- Keeps the glued magnets of a motor rotor in place, and catches chips if one cracks.
- Under it: 18 magnets, 190 g in all, 48.9 mm across the outside, on cores 72 mm long together. A 3 mm ring of the same outside diameter closes each end. 
- Around it: a stator bore of 51.2 mm. At least 0.5 mm of air must remain all round.
- The magnets' flux passes through it to the stator and must not be short-circuited between poles.
- Speed up to 2,800 rpm. Dry, warm air.
- 300 a year, with no money for special tools.

There is 1.15 mm between magnets and stator, and it has to hold adhesive, sleeve and running clearance. That calls for a thin, non-magnetic tube.

I use 304 tube, annealed after drawing, 50 mm outside with a 0.4 mm wall, sawn to length. Its 49.2 mm bore leaves 0.15 mm round the magnets for adhesive, and 0.6 mm of air remains outside if the sleeve is centred. Glued on while it lies against the magnets, it would leave only 0.45 mm on that side, which is too little. So the adhesive gets 0.1 mm glass beads: they keep the sleeve within 0.05 mm of centre, and the air at 0.55 mm or more. A magnetic steel would carry flux straight from pole to pole, and 304 left hard from drawing is slightly magnetic.

The load is small. At 2,800 rpm, or 293 rad/s, the magnets pull with 0.19 × 0.023 × 293² = 375 N in all. Spread round the sleeve that is 375 / (2π × 72 × 0.4) = 2.1 MPa of hoop stress, and its own mass adds about 0.4 MPa. So the wall could carry the magnets even where the glue has let go.

At 78 mm it covers both end rings as well. Each end is then glued to a solid ring.

CAD program (FreeCAD, mm):

```python
"""Rotor sleeve."""

import FreeCAD as App
import Part
from FreeCAD import Vector

ROWS = (-1, 0, 1)
ROW_L = 24
ROTOR_L = len(ROWS) * ROW_L
SLEEVE_D, SLEEVE_T, END_RING_T = 50, 0.4, 3
SLEEVE_L = ROTOR_L + 2 * END_RING_T

d = SLEEVE_D
inner = SLEEVE_D - 2 * SLEEVE_T
length = SLEEVE_L

ring = Part.makeCylinder(d / 2, length)
ring = ring.cut(Part.makeCylinder(inner / 2, length + 2, Vector(0, 0, -1)))

result = ring
Part.show(result)
```
